This frame hangs a drone's fuselage on the wing's main spar; 12 are needed a year. The datum is midway between two M10 spar bolts, 75 mm either side, each pulling up with 6 kN. The frame stands square to the wing chord, which is set 1.5° nose up to the fuselage, so the frame's top leans aft.

Below it must pass a padded fuel tank, 346 mm wide, from 119 to 364 mm down, with 62 mm corners and 4 mm pads. The inside of the skin is 217 mm out at its widest, 133 mm down, and the belly is 402 mm down. Bonded angles run through: sills of 20 x 30 mm with their corner 217 mm out and 141 mm down, and longerons of 25 x 25 mm with theirs 202 mm out and 268 mm down. Two 20 x 12 mm arms of the landing gear's beam enter 66 mm out and 384 mm down, with 0.8 kN each. Wing ribs stand 110 mm out; beyond them the wing's underside is 57 mm down. Cables cross above the tank.

The load comes in at two bolts close to the middle and has to go round a tank to the fuselage sides. A flat ring does that in one piece. I cut it by waterjet from 10 mm 7075-T6, as the melted edge that a laser leaves cracks in this alloy, and finish the bolt holes by drilling.

A lug 210 mm wide rises between the wing ribs to the bolts. At its foot, the bridge over the tank is 53 mm deep. With 6 kN at each side and about 100 mm to the sill, the moment is 0.6 kN m and the stress 0.6 million / 4,630 = 130 MPa, well under the yield of about 460.

The lug's inner corners have 10 mm fillets, and the notches for sills and longerons have 5 mm reliefs, as these corners are loaded. The tank window is 4 mm larger than the tank all round, for its pads. A 90 x 30 mm slot passes the cables. Two mortises take the beam's arms, with 0.3 mm of play in width and 0.6 mm in height. In height, the frame's lean of 1.5° over its 10 mm uses up 0.26 mm. Mortises 12.3 mm high would keep only 0.04 mm, less than the tolerance of the cut, so they are 12.6 mm high and keep 0.34 mm.

The model, in CadQuery:

```python
"""Front wing frame, drawn in XY with y up and z aft. The brief's datum, midway between the spar bolts, lies at (0, 902.7)."""

import math
import cadquery as cq

BOND = 0.15
STOCK_PLAY = 0.8  # an extrusion is bonded against two sides of its window, and has this room on the others
CLEAR = {3: 3.4, 4: 4.5, 5: 5.5, 6: 6.6, 8: 9, 10: 11, 12: 12.5}
HULL_WALL = 2.8
HALF, KEEL, WAIST, CROWN = 220, 498, 770, 1012
FULL_TOP, FULL_BELLY, DEADRISE = 2.3, 4, 0.03
FRONT_FRAME, LUG_FILLET, NOTCH_RELIEF = 10, 10, 5  # plate of the wing frame, and radii of its loaded corners
SILL_Y = 216.6
SILL_Z = 762
SILL = (20, 30, 4)
RAIL_Y, RAIL_Z, RAIL = 202, 635, (25, 25, 3)
TANK_HALF = 173
TANK_FLOOR = 539
TANK_TOP = 784
TANK_ROUND = 62
TANK_PAD = 4
WING_Z = 885
INCIDENCE = 1.5
ROOT_Y = 110
SPAR_X, SPAR_Y, CENTRE_SPAR = 274, 25, (92, 50, 6)
WING_BOLT_Y = 75
TENON = (20, 12)
TENON_Y = 66
TENON_Z = 519
SIDES = (1, -1)  # right, left
LINING = HULL_WALL + BOND


def panel(x0, x1, y0, y1, r):
    return (
        cq.Workplane("XY")
        .center((x0 + x1) / 2, (y0 + y1) / 2)
        .rect(x1 - x0, y1 - y0)
        .extrude(FRONT_FRAME)
        .edges("|Z")
        .fillet(r)
    )


def hull_point(angle):
    """A point of the hull's outline at the wing, where its section is constant."""
    c, s = math.cos(math.radians(angle)), math.sin(math.radians(angle))
    full = FULL_TOP if s > 0 else FULL_BELLY
    reach = (abs(c) ** full + abs(s) ** full) ** (-1 / full)
    y = HALF * reach * c
    up = CROWN - WAIST
    down = WAIST - KEEL - DEADRISE * abs(y)
    return y, WAIST + (up if s > 0 else down) * reach * s


def hull_section(inset, headroom, lift):
    """Points of the outline, inset under the skin and by the headroom more at the crown, and lifted."""
    points = []
    for angle in range(-90, 271, 6):
        y, z = hull_point(angle)
        (y0, z0), (y1, z1) = hull_point(angle - 0.01), hull_point(angle + 0.01)
        length = math.hypot(y1 - y0, z1 - z0)
        depth = inset + headroom * max(math.sin(math.radians(angle)), 0)
        points.append((y - depth * (z1 - z0) / length, z + depth * (y1 - y0) / length + lift))
    return points


chord_line = WING_Z - (SPAR_X + CENTRE_SPAR[2]) * math.sin(math.radians(INCIDENCE))
bolt_z = chord_line + SPAR_Y
lean = FRONT_FRAME * math.tan(math.radians(INCIDENCE)) - BOND  # keep the back face off belly and longerons
shoulder, lug = chord_line - 37, ROOT_Y - 5
rail_y, rail_z = RAIL_Y + 0.1, (RAIL_Z - RAIL[1] - STOCK_PLAY, RAIL_Z + 0.1 + lean)
sill_y, sill_z = SILL_Y - SILL[0] - 0.1, (SILL_Z - 0.1, SILL_Z + SILL[1] + STOCK_PLAY + lean)

# the hull's outline up to the shoulders, and the lug that takes the spar bolts
points = hull_section(LINING, 0.8, lean)
frame = (
    cq.Workplane("XY")
    .spline(points[:31], parameters=list(range(31)))
    .spline(points[30:], parameters=list(range(31)))
    .close()
    .extrude(FRONT_FRAME)
)
above = cq.Workplane("XY").center(0, (shoulder + 1100) / 2).rect(600, 1100 - shoulder).extrude(FRONT_FRAME)
frame = frame.cut(above).union(panel(-lug, lug, TANK_TOP + 10, bolt_z + 20, 15))
frame = (
    frame.edges("|Z")
    .edges(cq.selectors.BoxSelector((-lug - 1, shoulder - 1, -1), (lug + 1, shoulder + 1, FRONT_FRAME + 1)))
    .fillet(LUG_FILLET)
)

# tank window
frame = frame.cut(
    panel(-TANK_HALF - TANK_PAD, TANK_HALF + TANK_PAD, TANK_FLOOR - TANK_PAD, TANK_TOP + TANK_PAD, TANK_ROUND + TANK_PAD)
)

# notches for rails and sills, with relieved corners
rail_notch = (
    cq.Workplane("XY")
    .moveTo(0, rail_z[0])
    .lineTo(rail_y - 2 * NOTCH_RELIEF, rail_z[0])
    .threePointArc((rail_y - NOTCH_RELIEF, rail_z[0] - NOTCH_RELIEF), (rail_y, rail_z[0]))
    .lineTo(rail_y, rail_z[1])
    .threePointArc((rail_y - NOTCH_RELIEF, rail_z[1] + NOTCH_RELIEF), (rail_y - 2 * NOTCH_RELIEF, rail_z[1]))
    .lineTo(0, rail_z[1])
    .close()
    .extrude(FRONT_FRAME)
)
sill_notch = (
    cq.Workplane("XY")
    .moveTo(230, sill_z[0])
    .lineTo(sill_y + 2 * NOTCH_RELIEF, sill_z[0])
    .threePointArc((sill_y + NOTCH_RELIEF, sill_z[0] - NOTCH_RELIEF), (sill_y, sill_z[0]))
    .lineTo(sill_y, sill_z[1] - NOTCH_RELIEF)
    .tangentArcPoint((NOTCH_RELIEF, NOTCH_RELIEF))
    .lineTo(230, sill_z[1])
    .close()
    .extrude(FRONT_FRAME)
)
for notch in (rail_notch, sill_notch):
    frame = frame.cut(notch).cut(notch.mirror("YZ"))

bolts = (
    cq.Workplane("XY")
    .pushPoints([(s * WING_BOLT_Y, bolt_z) for s in SIDES])
    .circle((CLEAR[10] - 0.8) / 2)
    .extrude(FRONT_FRAME)
)
# mortises for the belly beam's arms
mortises = (
    cq.Workplane("XY")
    .pushPoints([(s * TENON_Y, TENON_Z) for s in SIDES])
    .rect(TENON[0] + 0.3, TENON[1] + 0.6)  # the frame's lean takes 0.26 of the play in height
    .extrude(FRONT_FRAME)
)

result = (
    frame.cut(bolts)
    .cut(panel(-45, 45, TANK_TOP + 20, TANK_TOP + 50, 12))
    .cut(mortises)
    .cut(panel(-45, 45, shoulder + 18, bolt_z, 20))
)
```
